A clear bowl of compressed air hangs under a filter regulator. This part carries it and must catch the pieces if it bursts. Heights are from the body's four bayonet ledges.

- Ledges: 46.6 mm opening, 19 mm gaps, and above them a groove 49.8 mm across and 2.5 mm high. A 45° turn locks.
- Load: π × 21² × 1.0 MPa = 1,385 N; half as much again at proof.
- Bowl: 39 mm outside, tapering to 36.4 mm, with a foot rounded to a 4 mm radius at −77.3 and an 18.2 mm boss below. Four keys, 2.5 mm wide, from −1 upwards, must turn with this part; two pairs of barbs at −9.2 must hook into it.
- Water level visible from outside.
- Latch in front, sliding 4.5 mm: two barbed arms, 15.6 mm across; a 2.2 mm stop peg; a nose, 4.5 mm wide and from −4 to −7, that presses on a 3.4 mm spring from −7 to −18.
- Damp, −5 to 60 °C.
- 100,000 a year.

Catching fragments calls for a tough metal that bends before it breaks. DC01 steel, 1.5 mm thick, is blanked and drawn into a cup 45 mm across, then painted.

Its rim is trimmed to four lugs, 18 mm wide, that pass the 19 mm gaps. Each carries 346 N at a lever of 2.25 mm: 346 × 2.25 / (18 × 1.5² / 6) = 115 MPa. At proof that is 173 MPa, which relies on steel hardened by drawing and is to be tested.

The bottom corner has a 9.5 mm outside radius. The draw needs it, and the bowl's foot bears in this curve and not on the flat floor.

Four windows, 10.5 × 52 mm, show the water. The wall left between them and the latch slots is about 130 mm², so it sees only 1,385 / 130 = 11 MPa. The barbs hook under the upper edges of two windows.

Notches in the rim take the keys. In front, slots guide the latch's arms and peg, and a tang holds its spring.

The model, in CadQuery:

```python
"""Guard, drawn upright from the underside of its floor, with the latch's side at -Y.

The ledges are at z = GUARD_H. Constants that end in _Z are heights above the body's port axis, which lies 24 mm above the ledges.
"""

import cadquery as cq

HALF = 26.5
BOTTOM_Z = -27
LEDGE_Z = -24
GUARD_Z, GUARD_R, GUARD_T, GUARD_CORNER, GUARD_FLARE, GUARD_HOLE = -103, 22.5, 1.5, 9.5, 0.8, 18.8
LUG_R, LUG_W = 24.7, 18
WINDOW, WINDOW_Z = (10.5, 52, 2.5), -59  # width, length, corner
KEY_W, KEY_Z, KEY_H = 2.5, -25, 2.5  # in notches of the guard's rim
LATCH_L = 20.2
LATCH_TRAVEL = 4.5
SIDE_SLOT_X, SIDE_SLOT, PEG_SLOT_W = 6.75, (2.5, 25.5), 2.5
NOSE, SPRING_SLOT_W, TANG, PEG = (1, 4), 5, (1.8, 5.5), (2.2, 3.2)
LATCH_SPRING_L = 11
GUARD_H = LEDGE_Z - GUARD_Z


def guard_shell(rim_r):
    """The drawn cup, with its flange out to rim_r."""
    t = GUARD_T
    return (
        cq.Workplane("XZ")
        .lineTo(GUARD_R - GUARD_CORNER, 0)
        .tangentArcPoint((GUARD_R, GUARD_CORNER), relative=False)
        .lineTo(GUARD_R, GUARD_H - GUARD_FLARE)
        .tangentArcPoint((GUARD_R + GUARD_FLARE, GUARD_H), relative=False)
        .lineTo(rim_r, GUARD_H)
        .lineTo(rim_r, GUARD_H + t)
        .lineTo(GUARD_R + GUARD_FLARE, GUARD_H + t)
        .tangentArcPoint((GUARD_R - t, GUARD_H - GUARD_FLARE), relative=False)
        .lineTo(GUARD_R - t, GUARD_CORNER)
        .tangentArcPoint((GUARD_R - GUARD_CORNER, t), relative=False)
        .lineTo(0, t)
        .close()
        .revolve(360, (0, 0), (0, 1))
    )


def slot_cutter(x, z, width, length, corner, both=False):
    """A rounded slot centred on (x, z), cut towards -Y or both ways."""
    return (
        cq.Workplane("XZ", origin=(x, 0, z))
        .rect(width, length)
        .extrude(HALF, both=both)
        .edges("|Y")
        .fillet(corner)
    )


LATCH_H = BOTTOM_Z - GUARD_Z
SPRING_TOP, SPRING_FOOT = LATCH_H - NOSE[0], LATCH_H - NOSE[1] - LATCH_SPRING_L
LATCH_SLOTS = [  # x, top, width, length, corner
    *[(x, LATCH_H - 2.8, *SIDE_SLOT, 1.2) for x in (SIDE_SLOT_X, -SIDE_SLOT_X)],
    (0, LATCH_H - LATCH_L + PEG[1] + 0.2, PEG_SLOT_W, PEG[1] + 0.2 + LATCH_TRAVEL, 1.2)]
TANG_TOP = SPRING_FOOT + TANG[1]
SPRING_SLOT = [(SPRING_SLOT_W / 2, SPRING_TOP), (SPRING_SLOT_W / 2, SPRING_FOOT),  # half of it; a tang stands up inside the spring
               (TANG[0] / 2, SPRING_FOOT), (TANG[0] / 2, TANG_TOP)]
SPRING_SLOT += [(-x, z) for x, z in SPRING_SLOT[::-1]]

guard = guard_shell(LUG_R)

# trimmed to four bayonet lugs
trim_z = GUARD_H - 2 * GUARD_FLARE
trim = cq.Workplane("XY", origin=(0, 0, trim_z)).circle(HALF).circle(GUARD_R + 0.3).extrude(5)
for turn in (45, 135):
    lugs = (
        cq.Workplane("XY", origin=(0, 0, trim_z))
        .rect(4 * HALF, LUG_W)
        .extrude(5)
        .rotate((0, 0, 0), (0, 0, 1), turn)
    )
    trim = trim.cut(lugs)
guard = guard.cut(trim)

guard = guard.cut(cq.Workplane("XY").circle(GUARD_HOLE / 2).extrude(GUARD_T))

# notches for the bowl's keys
notch = slot_cutter(0, KEY_Z - 0.4 - GUARD_Z + 1.5 * KEY_H, KEY_W + 0.4, 3 * KEY_H, 0.6, both=True)
for turn in (0, 90):
    guard = guard.cut(notch.rotate((0, 0, 0), (0, 0, 1), turn))

# four windows
window = slot_cutter(0, WINDOW_Z - GUARD_Z, *WINDOW, both=True)
for turn in (45, -45):
    guard = guard.cut(window.rotate((0, 0, 0), (0, 0, 1), turn))

for x, top, width, length, corner in LATCH_SLOTS:
    guard = guard.cut(slot_cutter(x, top - length / 2, width, length, corner))

spring_slot = (
    cq.Workplane("XZ")
    .polyline(SPRING_SLOT)
    .close()
    .extrude(HALF)
    .edges("|Y").filter(lambda e: abs(e.Center().z - TANG_TOP) < 0.01).fillet(0.6)
    .edges("|Y and >Z").fillet(0.8)
    .edges("|Y and <Z").fillet(0.4)
)
guard = guard.cut(spring_slot)

result = guard
```
